The base and cover of a battery module's case meet edge to edge along both sides. Behind each seam a part must stay with the base and hold the cover's side. There are two in a module, 8,000 a year, and one part should serve both sides.

Sizes are back from the front face and up from the underside.
- The seam is 75 mm up. Both sheets are 1.2 mm galvanised steel and flush; the cover's underside is 85.3 mm up.
- M3 screws 4 mm long, heads sunk in the cover, enter 79.5 mm up at 60, 202.5 and 345 mm back.
- Nuts for rack ears, 8.7 mm across, sit on the wall's inner face 66.25 mm up, at 45, 95, 150, 200 and 332 mm back.
- On the right wall a lug of the bulkhead reaches 57.25 mm up, from 294 to 319 mm back.
- Inward, 4 mm is free.

A flat strip does this job. It has no hand, so the same piece fits left and right. It is 1.2 mm galvanised steel like the sheets it joins, which suits spot welding to the base. At 8,000 a year a small, simple outline pays for a die that pierces and blanks it in one stroke.

It runs from 58 to 84.3 mm up. That leaves 17 mm below the seam for the welds and 9.3 mm behind the cover's side, and it passes 0.75 mm above the bulkhead's lug.

The screws need more thread than 1.2 mm of sheet gives, so the three holes are 4.2 mm, for M3 clinch nuts. Their centres keep 4.8 mm to the top edge, which such a nut needs.

Four 10 mm holes clear the ear nuts by 0.65 mm all round. The strip is 303 mm long and starts 51 mm back, just behind the first ear nut, so that one needs no hole.

CAD program (CadQuery, mm):

```python
"""Lap strip. x runs along the seam, y up."""

import cadquery as cq

HEIGHT = 86.5
MID = HEIGHT / 2
T = 1.2
LAP_SCREW_Z = 79.5
LAP_L, LAP_Z = 303, (58, 84.3)  # strip behind the seam; M3 clinch nuts keep 4.8 to an edge
LAP_SCREW_Y = (60, 202.5, 345)
EAR_Y, EAR_PITCH, RAIL_HOLE_Y = (45, 95, 150, 200), 46, 332  # M5, for rack ears and rails
M3_CLINCH = 4.2
BOTH = (-1, 1)
EAR_HOLES = [(y, MID + row * EAR_PITCH / 2) for y in EAR_Y for row in BOTH] + [(RAIL_HOLE_Y, MID + EAR_PITCH / 2)]

result = (
    cq.Workplane("XY")
    .moveTo(LAP_SCREW_Y[1], sum(LAP_Z) / 2)
    .rect(LAP_L, LAP_Z[1] - LAP_Z[0])
    .extrude(T)
    .edges("|Z")
    .fillet(2)
    .pushPoints([(y, LAP_SCREW_Z) for y in LAP_SCREW_Y])
    .circle(M3_CLINCH / 2)
    .cutBlind(T)
    .pushPoints(EAR_HOLES)
    .circle(5)
    .cutBlind(T)
)
```
